- Rear half of the cover round a service robot's wheeled base, shaped like a long skirt. Three a year.
- Datum: the robot's upright axis and the floor.
- The front half has the same outline. They meet on the plane through the axis, with a 2 mm trim web between them.
- Rubber strips lie on both sides at radius 223, from 38 to 84 up. M4 screws pass through at height 61, 8° and 24° behind each side.
- The top slips inside a hip cover, 271.6 x 203.6 inside, from 690 to 714 up. One M4 screw a side at height 702, 34 behind the seam plane.
- Clear inside: castors sweeping to radius 215; discs of radius 214 at 95 up, 128 at 245 and 103 at 303.
- A switch and charging socket, 52 wide together, sit at the middle of the back, 59 up and at radius 210. Both must be reached.
- It meets shoes, mops and splashes, and stays 30 clear of the floor.

This is a large thin shell with a smooth outline, wanted in threes. Vacuum-formed ABS needs only one simple tool, and because the front half has the same outline, that tool serves both.

The sheet is 3 mm, and the program draws the wall so throughout, but forming thins it. The rim's half circle is 1.57 times as long as its chord, which alone would leave about 1.9 mm there on average. The tool's end beside the rim, a half disc over 220 mm deep, draws on the same sheet, so less is left. That takes nothing from the gaps given here, but it weakens the back of the rim, which shoes meet and no rubber covers. If the first shell measures under 1.5 mm beside the window, a 2 mm ABS strip is bonded inside the rim there, which still leaves the castors 3 mm. The rim is an upright band from 35 to 86 mm, so the rubber strips lie flat on it, and its 220 mm inner radius clears the castors by 5 mm. From there the shell draws in to a 184 mm waist at 420 mm, staying outside both upper discs, and widens again to the hip. Its top keeps one section, 271 x 203 mm, which slides into the hip cover with 0.3 mm all round.

Where the upper sections grow squarer, the seam edges lean 3° so that the shell leaves the tool.

Forming can't make openings. Six 4.5 mm holes are drilled for the M4 screws, and a 54 x 30 mm window with 6 mm corners is routed for switch and socket. Paint finishes it.

The part in CadQuery (millimetres):

```python
"""Skirt rear."""

import math
import cadquery as cq

CLEAR = {2.5: 2.9, 3: 3.4, 4: 4.5, 5: 5.5, 6: 6.6, 8: 9}  # clearance holes
SEAM = 1  # each half shell stands this far from the middle plane, on the web of the seam trim
SKIRT_WALL, SHELL_WALL = 3, 2.5
DRAFT = 3  # at the seams of formed shells
RIM_Z, RIM_R, CREASE_Z = 35, 223, 86
BAND_Z, BAND_LAP = 690, 24
BAND_HIP = (138.3, 104.3, 104.3, 2.8)
SKIRT = [(RIM_Z, RIM_R, RIM_R, RIM_R, 2), (CREASE_Z, RIM_R, RIM_R, RIM_R, 2), (102, 217, 217, 217, 2), (150, 187, 187, 187, 2), (200, 158, 158, 158, 2),
         (250, 133, 133, 133, 2), (300, 112, 112, 112, 2), (360, 97, 96, 96, 2), (420, 92, 89, 89, 2.1), (480, 96, 87, 87, 2.2), (530, 106, 89, 89, 2.3),
         (580, 119, 94, 94, 2.5), (630, 130, 99, 99, 2.7), (BAND_Z - 10, 135.5, 101.5, 101.5, 2.8), (BAND_Z + BAND_LAP, 135.5, 101.5, 101.5, 2.8)]
STRIP_Z = 61
STRIP_SCREW_ANGLES = (-24, -8, 8, 24)


def polar(r, angle):
    return r * math.cos(math.radians(angle)), r * math.sin(math.radians(angle))


PANEL_Z = 59
PANEL_WINDOW = (54, 30)
HIP_SCREW_Y = 33
BAND_SCREW_Z = BAND_Z + BAND_LAP / 2
FINE = 480


def running(steps):
    """The distance run at the start and after each step."""
    run = [0]
    for step in steps:
        run.append(run[-1] + step)
    return run


def stretch(run, s):
    """The index of the step in which the distance s falls."""
    return min(sum(r <= s for r in run), len(run) - 1) - 1


def smooth(rows, count):
    """Rows at even steps, on curves that pass through the given ones and never overshoot them."""
    steps = [math.dist(a[:2], b[:2]) for a, b in zip(rows, rows[1:])]
    rates = [[(v - u) / h for u, v in zip(a, b)] for a, b, h in zip(rows, rows[1:], steps)]
    slopes = [rates[0], *([2 * p * q / (p + q) if p * q > 0 else 0 for p, q in zip(a, b)] for a, b in zip(rates, rates[1:])), rates[-1]]
    run, out = running(steps), []
    for s in (run[-1] * i / (count - 1) for i in range(count)):
        k = stretch(run, s)
        h = steps[k]
        t = (s - run[k]) / h
        out.append([(1 + 2 * t) * (1 - t) ** 2 * a + t * (1 - t) ** 2 * h * p + t * t * (3 - 2 * t) * b + t * t * (t - 1) * h * q
                    for a, b, p, q in zip(rows[k], rows[k + 1], slopes[k], slopes[k + 1])])
    return out


def draft_lean(n):
    return math.tan(math.radians(DRAFT)) * min((n - 2) / 0.2, 1)  # a round arch has its own draft


def arch_points(row, spots=21):
    """Evenly spaced points on the arch of one level, from the +x seam over the rear to the -x seam."""
    z, w, front, rear, n = row
    rise, lean, fine = rear - SEAM, draft_lean(n), []
    for turn in (k * math.pi / FINE for k in range(FINE + 1)):
        c, s = math.cos(turn), abs(math.sin(turn))
        r = (abs(c) ** n + s ** n) ** (-1 / n)
        x = w * r * c - math.copysign(1, c) * lean * rise * r * s * (1 - r * s) ** 4
        fine.append((x, SEAM + rise * r * s, z))
    run = running(math.dist(a, b) for a, b in zip(fine, fine[1:]))
    points = []
    for s in (run[-1] * k / (spots - 1) for k in range(spots)):
        i = stretch(run, s)
        a, b = cq.Vector(*fine[i]), cq.Vector(*fine[i + 1])
        points.append(a + (b - a) * ((s - run[i]) / (run[i + 1] - run[i])))
    return points


def arch_edge(points, lean):
    step = (points[1] - points[0]).Length
    ways = [cq.Vector(-lean, way, 0) * step for way in (1, -1)]
    return cq.Edge.makeSpline(points, ways, parameters=list(range(len(points))), scale=False)


def inset_points(grid, i, inset):
    """The arch of one level, moved in its own plane so that it lies `inset` under the face."""
    row, low, high = grid[i], grid[max(i - 1, 0)], grid[min(i + 1, len(grid) - 1)]
    points = []
    for j, p in enumerate(row):
        if j == 0:
            along = cq.Vector(0, 1, 0)
        elif j == len(row) - 1:
            along = cq.Vector(0, -1, 0)
        else:
            along = (row[j + 1] - row[j - 1]).normalized()
        inward, step = cq.Vector(-along.y, along.x, 0), high[j] - low[j]
        points.append(p + inward * (inset * math.hypot(1, step.dot(inward) / step.z)))
    return points


def skirt_shell(levels=64):
    rows = smooth(SKIRT, levels)
    grid = [arch_points(row) for row in rows]
    wires = []
    for i, row in enumerate(rows):
        lean = draft_lean(row[-1])
        outer = arch_edge(grid[i], lean)
        inner = arch_edge(inset_points(grid, i, SKIRT_WALL), lean)
        wires.append(cq.Wire.assembleEdges([
            outer,
            cq.Edge.makeLine(outer.endPoint(), inner.endPoint()),
            inner,
            cq.Edge.makeLine(inner.startPoint(), outer.startPoint()),
        ]))
    return cq.Workplane(obj=cq.Solid.makeLoft(wires))


def band_seat():
    """Where a screw sits square on the band, HIP_SCREW_Y behind the seam."""
    arch = arch_edge(arch_points((BAND_SCREW_Z, *BAND_HIP)), draft_lean(BAND_HIP[-1]))
    a, b = 0, 0.5
    while b - a > 1e-6:
        t = (a + b) / 2
        a, b = (t, b) if arch.positionAt(t).y < SEAM + HIP_SCREW_Y else (a, t)
    return cq.Plane(origin=arch.positionAt(a), normal=arch.tangentAt(a).cross(cq.Vector(0, 0, 1)))


def screw_hole(seat, sink=0):
    return cq.Workplane(seat).workplane(offset=2 - sink).circle(CLEAR[4] / 2).extrude(-8)


shell = skirt_shell()

# screw holes, the same on both sides
holes = [screw_hole(cq.Plane(origin=(*polar(RIM_R, a), STRIP_Z), normal=(*polar(1, a), 0))) for a in STRIP_SCREW_ANGLES if a > 0]
holes.append(screw_hole(band_seat(), SHELL_WALL))
for hole in holes:
    shell = shell.cut(hole).cut(hole.mirror("YZ"))

# panel window
window = (
    cq.Workplane("XZ", origin=(0, 0, PANEL_Z))
    .sketch()
    .rect(*PANEL_WINDOW)
    .vertices()
    .fillet(6)
    .finalize()
    .extrude(-RIM_R)
)

result = shell.cut(window)
```
